We need the arm that holds a folding drone's rear right motor. Measure from the fold axis: x toward the motor, y toward the nose, z up from the beam's underside.

It turns on a 7 mm post, between a spring washer at z 4 and ribs at z 12. It folds 117° forward, with its front face, y 5.75, against the body. Open, its rear face, y -5.75, rests on a buttress that reaches out to x 13. A detent spring's nose meets the hub at 206° when open and 89° when folded.

The motor axis is at x 90.3. Its 15 mm base takes three M1.6 screws on an 11 mm circle; motor and propeller screws stand 13.7 mm above their seat. Folded, they pass under a shoulder at z 20.7. Three 0.9 mm wires run inside and leave upward at the pivot. A 1 mm cover closes the underside from x 9 outward; two 1.7 x 5 mm tapping screws at x 30 and x 71, y -1.5, hold it against bosses that end at z 2.7.

Thrust is 2 N; a knock at the motor is 10 N, upward or sideways. Quantity: 60,000 a year.

The shoulder settles the motor's height: 20.7 less 13.7 leaves 7.0 mm, so the seat is at z 6.8 with 0.2 mm to spare. That is tight, and first mouldings must be checked.

The arm is a painted ABS channel, open below for the wires, 11.5 mm wide and 12 mm deep. Its top runs level to the hub, while the underside climbs 4 mm between x 25 and x 18 to clear the washer and its seat. The remaining 8 mm neck has 1.8 mm side walls. An upward 10 N gives about 0.78 N·m there, near 16 MPa before openings. Spokes, a spine and zigzag ribs stiffen hub and beam.

A sideways knock has a lever of 90 mm against 13 mm at the buttress, so the rear wall takes about 69 N; it meets the stop where it is thickest.

Moving the 21.6 mm motor pod 4.9 mm rearward brings its front side flush with the folding face.

The model, in CadQuery:

```python
"""Rear right arm."""

import math
import cadquery as cq

WALL = 1.2
THIN = 1.0  # hidden walls and ribs
DRAFT = 1.0
RIB_DRAFT = 0.8
PILOT = 1.35
BOSS = 3.8
WELL = 3.7
PIVOT_D = 7
SEAT_D = 10
SWEEP, FOLD, REACH, ROOT, RISE = 26, 117, 90.3, (4, 12), (18, 25)
ARM_WIDTH, ARM_DEPTH = 11.5, 12
BARREL_D, BARREL_WALL, PIVOT_PLAY = 18, 1.6, 0.2
HUB_RIBS, HUB_BRIDGES, BRIDGE_Z = (165, 215, 270), (20, 70), 3.6  # the wires pass under the bridges
NECK_WALL, NECK_TAPER, SPINE_T = 1.8, (22, 34), 1.6
BRACE_T, BRACE_Z = 0.9, 4.1
BRACE_X = (26, 37, 49.5, 62, 74, 83)
POD_D, POD_HEIGHT, POD_OFFSET, POD_RAMP, POD_BLEND = 21.6, 8.5, 4.9, (11.5, 7.5), 3
DECK_Z, RECESS_D, SHAFT_ROOM = 6.8, 19, 5.4
WIRE_SLOT_R, WIRE_SLOT_ARC, WIRE_SLOT_WIDTH = 6.2, (110, 30), 2.1
LEAD_ANGLE, LEAD_SLOT = 150, (4.2, 9, 3.6)
COVER_SCREW_X = (30, 71)
COVER_SCREW_Y = -1.5
COVER_WELL_Z = 2.7
FIT = 0.1
NOTCH_D = 4.1
NOTCH_DEPTH = 0.45
BELL_D = 19.5
BOLT_CIRCLE = 11
BOLT_D = 1.6
BOLT_ANGLES = (60, 180, 300)  # from the leads

MOTOR = (REACH, -POD_OFFSET)
COVER_SCREWS = [(x, COVER_SCREW_Y) for x in COVER_SCREW_X]


def slope(angle):
    return math.tan(math.radians(angle))


def polar(radius, angle, centre=(0, 0)):
    return centre[0] + radius * math.cos(math.radians(angle)), centre[1] + radius * math.sin(math.radians(angle))


def inset(corners, by):
    """An anticlockwise outline of (x, y) with its sides moved in."""
    normals = [cq.Vector(a[1] - b[1], b[0] - a[0]).normalized() for a, b in zip(corners, [*corners[1:], corners[0]])]
    moved = []
    for k, (x, y) in enumerate(corners):
        m, n = normals[k - 1], normals[k]
        step = (m + n) * (by / (1 + m.dot(n)))
        moved.append((x + step.x, y + step.y))
    return moved


def post(at, d, root, tip, draft=RIB_DRAFT):
    """A round boss or core pin along z, d across at its tip."""
    height = abs(tip - root)
    return cq.Solid.makeCone(d / 2 + height * slope(draft), d / 2, height, cq.Vector(*at, root), cq.Vector(0, 0, tip - root))


def along(corners, half_width):
    """An outline of (x, z) drawn along y, to both sides."""
    return cq.Workplane("XZ").polyline(corners).close().extrude(half_width, both=True)


def pilot(at, mouth, floor, d=PILOT):
    """The drafted, cored hole for a tapping screw."""
    return post(at, d - 2 * (abs(floor - mouth) - 2) * slope(RIB_DRAFT), mouth, floor)


def under_arm(lift=0):
    """All that lies below an arm's underside, which rises toward the root."""
    return along([(-60, -80), (160, -80), (160, lift), (RISE[1], lift), (RISE[0], ROOT[0] + lift), (-60, ROOT[0] + lift)], 70)


def pod_blend(wall):
    """Rounds the corner between the pod and the face from which it stands out."""
    (x, y), near = MOTOR, -ARM_WIDTH / 2
    centre = (x - math.sqrt((POD_D / 2 + POD_BLEND) ** 2 - (y - near + POD_BLEND) ** 2), near - POD_BLEND)
    return (
        cq.Workplane("XY", origin=(0, 0, -1))
        .polyline([centre, (x, y), (x, 0), (centre[0], 0)])
        .close()
        .extrude(POD_HEIGHT - wall + 1)
        .cut(post(centre, 2 * (POD_BLEND + wall) + FIT, ARM_DEPTH, -2, DRAFT))
    )


def arm_body(wall=0):
    """Barrel, beam and motor pod, run on below the underside; with a wall, the room inside."""
    near, far = -ARM_WIDTH / 2, ARM_WIDTH / 2
    (neck, beam), more = NECK_TAPER, (NECK_WALL / WALL - 1) * wall
    sides = [(neck, near + more), (beam, near), (REACH, near), (REACH, far), (beam, far), (neck, far - more)]
    plan = inset([(0, near + more), *(sides if wall else sides[2:4]), (0, far - more)], wall)
    ridge = [(REACH + 5, POD_HEIGHT), (REACH - POD_RAMP[1], POD_HEIGHT), (REACH - POD_RAMP[0], ARM_DEPTH), (-5, ROOT[1])]
    bell_room = [(0, DECK_Z - wall), (RECESS_D / 2 + wall - 0.1, DECK_Z - wall), (RECESS_D / 2 + wall, POD_HEIGHT - wall),
                 (BELL_D / 2 + 0.6 + wall, POD_HEIGHT - wall), (BELL_D / 2 + 1.8 + wall, ARM_DEPTH + 1), (0, ARM_DEPTH + 1)]
    body = (
        cq.Workplane("XY", origin=(0, 0, -1))
        .polyline(inset(plan, -slope(DRAFT)))
        .close()
        .workplane(offset=ARM_DEPTH + 2)
        .polyline(inset(plan, (ARM_DEPTH + 1) * slope(DRAFT)))
        .close()
        .loft(ruled=True)
        .intersect(along(inset([(-5, -5), (REACH + 5, -5), *ridge], wall), 20))
    )
    if not wall:
        body = (
            body.edges()
            .filter(lambda e: e.Center().z > POD_HEIGHT - 0.1 and abs(e.tangentAt(0.5).y) < 0.5)
            .fillet(0.6)
        )
    return (
        body.union(post((0, 0), BARREL_D - 0.1 - 2 * wall * BARREL_WALL / WALL, -1, ROOT[1] - wall, DRAFT))
        .union(post(MOTOR, POD_D - 0.3 - 2 * wall, -1, POD_HEIGHT - wall, DRAFT))
        .union(pod_blend(wall))
        .cut(cq.Workplane("XZ", origin=(*MOTOR, 0)).polyline(bell_room).close().revolve(360, (0, 0), (0, 1)))
    )


def brace(a, b, edge, thick=BRACE_T):
    """A rib between two points in plan, which hangs from an arm's roof."""
    run = cq.Vector(*b) - cq.Vector(*a)
    height = ARM_DEPTH - edge
    spread = 2 * height * slope(RIB_DRAFT)
    middle = ((a[0] + b[0]) / 2, (a[1] + b[1]) / 2, edge)
    return (
        cq.Workplane(cq.Plane(middle, run, (0, 0, 1)))
        .rect(run.Length, thick)
        .workplane(offset=height)
        .rect(run.Length + spread, thick + spread)
        .loft(ruled=True)
    )


def cover_wells(wall=0):
    return [post(at, WELL - 0.2 + 2 * wall, -1, COVER_WELL_Z - THIN + wall, DRAFT) for at in COVER_SCREWS]


def arm_ribs():
    """Spokes and a spine tie the hub to the beam, and a zigzag of braces keeps the beam from twisting."""
    floor, half = ROOT[0], (ARM_WIDTH - WALL) / 2
    knees = [(x, -half * (-1) ** k) for k, x in enumerate(BRACE_X)]
    ribs = brace(knees[0], knees[1], BRACE_Z - THIN)
    for a, b in zip(knees[1:], knees[2:]):
        ribs = ribs.union(brace(a, b, BRACE_Z - THIN))
    ribs = ribs.cut(under_arm(BRACE_Z))

    for turns, edge in ((HUB_RIBS, WALL), (HUB_BRIDGES, BRIDGE_Z)):
        for turn in turns:
            ribs = ribs.union(brace(polar(PIVOT_D / 2, turn), polar(BARREL_D, turn), floor + edge, WALL))

    cover_room = under_arm(THIN + FIT).intersect(
        along([(SEAT_D / 2, -1), (REACH, -1), polar(REACH, 16, (SEAT_D / 2, floor)), (SEAT_D / 2, floor)], 20)
    )
    spine = brace((0, COVER_SCREW_Y), COVER_SCREWS[0], 0, SPINE_T).cut(under_arm()).cut(cover_room)
    for well in cover_wells(THIN + FIT):
        spine = spine.cut(well)
    return ribs.union(spine).intersect(arm_body(WALL / 2))


def wire_slot():
    start, end = WIRE_SLOT_ARC[0], sum(WIRE_SLOT_ARC)
    middle, r = (start + end) / 2, WIRE_SLOT_WIDTH / 2
    inner, outer = WIRE_SLOT_R - r, WIRE_SLOT_R + r
    return (
        cq.Workplane("XY", origin=(0, 0, ROOT[1]))
        .moveTo(*polar(inner, start))
        .threePointArc(polar(inner, middle), polar(inner, end))
        .threePointArc(polar(r, end + 90, polar(WIRE_SLOT_R, end)), polar(outer, end))
        .threePointArc(polar(outer, middle), polar(outer, start))
        .threePointArc(polar(r, start - 90, polar(WIRE_SLOT_R, start)), polar(inner, start))
        .close()
        .extrude(-WALL)
    )


def lead_slot():
    x0, x1, width = LEAD_SLOT
    return (
        cq.Workplane(cq.Plane((*MOTOR, 0), (*polar(1, LEAD_ANGLE), 0), (0, 0, 1)))
        .center((x0 + x1) / 2, 0)
        .rect(x1 - x0, width)
        .extrude(POD_HEIGHT)
        .edges("|Z")
        .fillet(1)
    )


def arm_moulding():
    roof = ARM_DEPTH - WALL / 2
    part = (
        arm_body()
        .cut(arm_body(WALL))
        .union(post((0, 0), SEAT_D - 0.1, ROOT[1] - WALL / 2, 0))
        .cut(under_arm())
        .union(arm_ribs())
    )
    for at in COVER_SCREWS:
        part = part.union(post(at, BOSS, roof, COVER_WELL_Z))

    motor_bolts = [polar(BOLT_CIRCLE / 2, LEAD_ANGLE + angle, MOTOR) for angle in BOLT_ANGLES]
    holes = [
        post((0, 0), PIVOT_D + PIVOT_PLAY, 0, ROOT[1]),
        post((0, 0), PIVOT_D + PIVOT_PLAY, ROOT[0] - 0.1, ROOT[0] + 0.5, 40),
        cq.Workplane("XY").pushPoints([MOTOR]).circle(SHAFT_ROOM / 2).extrude(POD_HEIGHT),
        cq.Workplane("XY").pushPoints(motor_bolts).circle((BOLT_D + 0.3) / 2).extrude(POD_HEIGHT),
        lead_slot(),
        wire_slot(),
    ]
    holes += [pilot(at, COVER_WELL_Z, ARM_DEPTH - WALL) for at in COVER_SCREWS]
    for fold in (0, FOLD):  # detent notches
        holes.append(post(polar(BARREL_D / 2 - NOTCH_DEPTH + NOTCH_D / 2, 180 + SWEEP - fold), NOTCH_D, ARM_DEPTH + 1, ROOT[0] - 0.1))
    for hole in holes:
        part = part.cut(hole)
    return part


result = arm_moulding()
```
